Outer shell round a robot's chassis, wiped with disinfectant; 500 a year. Millimetres from the floor under the robot's centre; x right, y forward.

- Hangs on a plate with its top at z 205: M4 at (±213, ±70), (±85, ±207). Two screw heads, 5.7 across, stand there at (±22.5, 217).
- Clears a plate of 474 × 464 at z 100 to 105.
- Below: a skirt, 506 × 496 at its top, z 83. Above: a cover, 471 × 461 at its foot. Both have R80 to R105 corners and bowed sides.
- Rear, on centre: window 68 × 31 at z 185.5; eye 10 across at z 132; screws or sleeves up to 5 across at x ±11, z 113 and 151.
- Front: camera view 84 × 20 at z 188.5; hand access to fuses round z 140, under a 170 × 73 panel on rivet nuts for 6 mm holes at x ±50, z 111 and 170.
- Sensor beams, 45° down, leave at (±178, 222), z 173, heading 22° outward.

The shell is a large, shallow ring that carries only itself and light fittings. Vacuum-formed ABS suits that at 500 a year. It needs draft and no undercuts, so the walls lean in by 2° and every opening is drilled or routed afterwards.

- The wall is 3 mm. A flange about 39 mm wide turns inward at the top, lies on the plate and takes the eight screws. The trimmed lower rim ends 0.4 mm above the skirt, so its tolerance never lifts the shell off the plate.
- At its foot the shell measures 492 × 482 mm. That is a 7 mm step in from the skirt, and still 5 mm clear of the lower plate.
- The top edge has a 6 mm radius, which ends just where the cover begins.
- Window, eye and sleeves get 0.5 to 0.8 mm of clearance. The fuse opening is 150 × 44 mm, between the rivet nuts.
- The slanting beams pass through 20 mm holes, drilled level along each beam's heading.

CAD program (build123d, mm):

```python
"""Base shell."""

import functools
import math
from build123d import *

WALL, RIM_GAP = 3, 0.4  # the shells hang on their flanges, and their trimmed rims stand clear
FLAT, BOW = 50, 700
BASE_PLAN = (255, 250, 105)
DRAFT = 2
SKIRT_TOP = 83
SHELL_INSET, SHELL_TOP, SHELL_EDGE, SHELL_FLANGE = 9, 208, 6, 52
WINDOW_W, WINDOW_H, WINDOW_Z = 68, 31, 185.5
CONTACT_Z = (113, 151)
CONTACT_SCREWS = 22
EYE_D, EYE_Z = 10, 132
SLEEVE_D = 5
ACCESS = (150, 44, 8)
ACCESS_Z = 140.5
ACCESS_SCREWS = (100, 59)
RIVET_HOLE = 6
PLATE_Z = 100
TOP_T = 4
SHELL_SCREWS = [(x, y) for x in (-213, 213) for y in (-70, 70)] + [(x, y) for x in (-85, 85) for y in (-207, 207)]
CAMERA, CAMERA_Y, CAMERA_SCREWS = (90, 25, 25), 217, 45
REAR_CLIFF, FRONT_CLIFF = (205, -119, 175), (170, 202, 22)  # x, y and degrees from straight ahead of the right-hand sensors
CLIFF_LENS = (4, -10)
CLIFF_WINDOW = 20
CLIFF_WINDOW_Y = 22
CLEAR = {3: 3.4, 4: 4.5, 5: 5.5, 6: 6.6, 8: 9}
TOP_Z = SHELL_TOP - WALL - TOP_T
REAR_CLIFFS, FRONT_CLIFFS = ([Location((s * x, y, z), (0, 0, -s * turn)) for s in (-1, 1)] for (x, y, turn), z in ((REAR_CLIFF, PLATE_Z), (FRONT_CLIFF, TOP_Z)))
UP = (Align.CENTER, Align.CENTER, Align.MIN)


def tan(degrees):
    return math.tan(math.radians(degrees))


def grid(across, along, x=0, y=0):
    """The four corners of a rectangle round (x, y), or its two ends if one size is 0."""
    return sorted({(x + i * across / 2, y + j * along / 2) for i in (-1, 1) for j in (-1, 1)})


def plan(shape, inset=0):
    """The outline from half width, half depth and corner radius, set in by an even distance."""
    a, b, r = shape
    flank, end = Vector(a - BOW, FLAT), Vector(FLAT, b - BOW)
    across = (end - flank).normalized()
    corner = (flank + end) / 2 + Vector(-across.Y, across.X) * math.sqrt((BOW - r) ** 2 - (end - flank).length ** 2 / 4)
    p, q = (c + (corner - c).normalized() * (BOW - inset) for c in (flank, end))
    with BuildSketch() as outline:
        with BuildLine():
            Line((a - inset, 0), (a - inset, FLAT))
            RadiusArc((a - inset, FLAT), p, inset - BOW)
            RadiusArc(p, q, inset - r)
            RadiusArc(q, (FLAT, b - inset), inset - BOW)
            Line((FLAT, b - inset), (0, b - inset))
            mirror(about=Plane.YZ)
            mirror(about=Plane.XZ)
        make_face()
    return outline.sketch


def pad(outline, z0, z1, draft, edge=0):
    """A drafted block with a rounded top edge, on an outline that lies at z = 0."""
    with BuildPart() as block:
        with BuildSketch(Plane.XY.offset(z0)):
            add(outline)
        extrude(amount=z1 - z0, taper=draft)
        if edge:
            fillet(block.edges().group_by(Axis.Z)[-1], edge)
    return block.part


def drill(spots, d, z0, z1):
    """Upright holes through the piece that is being built."""
    with Locations(*[(x, y, z0) for x, y in spots]):
        Cylinder(d / 2, z1 - z0, align=UP, mode=Mode.SUBTRACT)


def pierce(planes, d):
    """Holes square through a thin wall, at the origin of each plane."""
    with Locations(*planes):
        Cylinder(d / 2, 4 * WALL, mode=Mode.SUBTRACT)


def cliff_windows():
    """Where the beams of the front cliff sensors pass the shell's wall; Z points outward."""
    z = CLIFF_LENS[1] - (CLIFF_WINDOW_Y - CLIFF_LENS[0])
    return [Plane(at * Location((0, CLIFF_WINDOW_Y, z), (-90, 0, 0))) for at in FRONT_CLIFFS]


@functools.cache
def shell_body(wall=0, run_out=0):
    return pad(plan(BASE_PLAN, SHELL_INSET + wall - run_out * tan(DRAFT)), SKIRT_TOP - run_out, SHELL_TOP - wall, DRAFT, SHELL_EDGE - wall)


with BuildPart() as shell:
    add(shell_body())
    add(shell_body(WALL), mode=Mode.SUBTRACT)
    split(bisect_by=Plane.XY.offset(SKIRT_TOP + RIM_GAP))
    extrude(plan(BASE_PLAN, SHELL_FLANGE), SHELL_TOP, mode=Mode.SUBTRACT)
    drill(SHELL_SCREWS, CLEAR[4], SHELL_TOP - WALL, SHELL_TOP)
    drill(grid(CAMERA_SCREWS, 0, y=CAMERA_Y), 8, SHELL_TOP - WALL, SHELL_TOP)
    pierce(cliff_windows(), CLIFF_WINDOW)
    with BuildSketch(Plane.XZ):
        with Locations((0, WINDOW_Z)):
            RectangleRounded(WINDOW_W + 0.8, WINDOW_H + 0.8, 2.5)
        with Locations((0, EYE_Z)):
            Circle(EYE_D / 2 + 0.25)
        with Locations(*[(x, z) for z in CONTACT_Z for x, _ in grid(CONTACT_SCREWS, 0)]):
            Circle(SLEEVE_D / 2 + 0.25)
    extrude(amount=BASE_PLAN[1], mode=Mode.SUBTRACT)
    with BuildSketch(Plane.XZ):  # the camera, and the opening to the fuses and the battery's plug
        with Locations((0, TOP_Z - CAMERA[2] / 2)):
            RectangleRounded(CAMERA[0] - 6, CAMERA[2] - 5, 6)
        with Locations((0, ACCESS_Z)):
            RectangleRounded(*ACCESS)
        with Locations(*grid(*ACCESS_SCREWS, y=ACCESS_Z)):
            Circle(RIVET_HOLE / 2)
    extrude(amount=-BASE_PLAN[1], mode=Mode.SUBTRACT)

result = shell.part
```
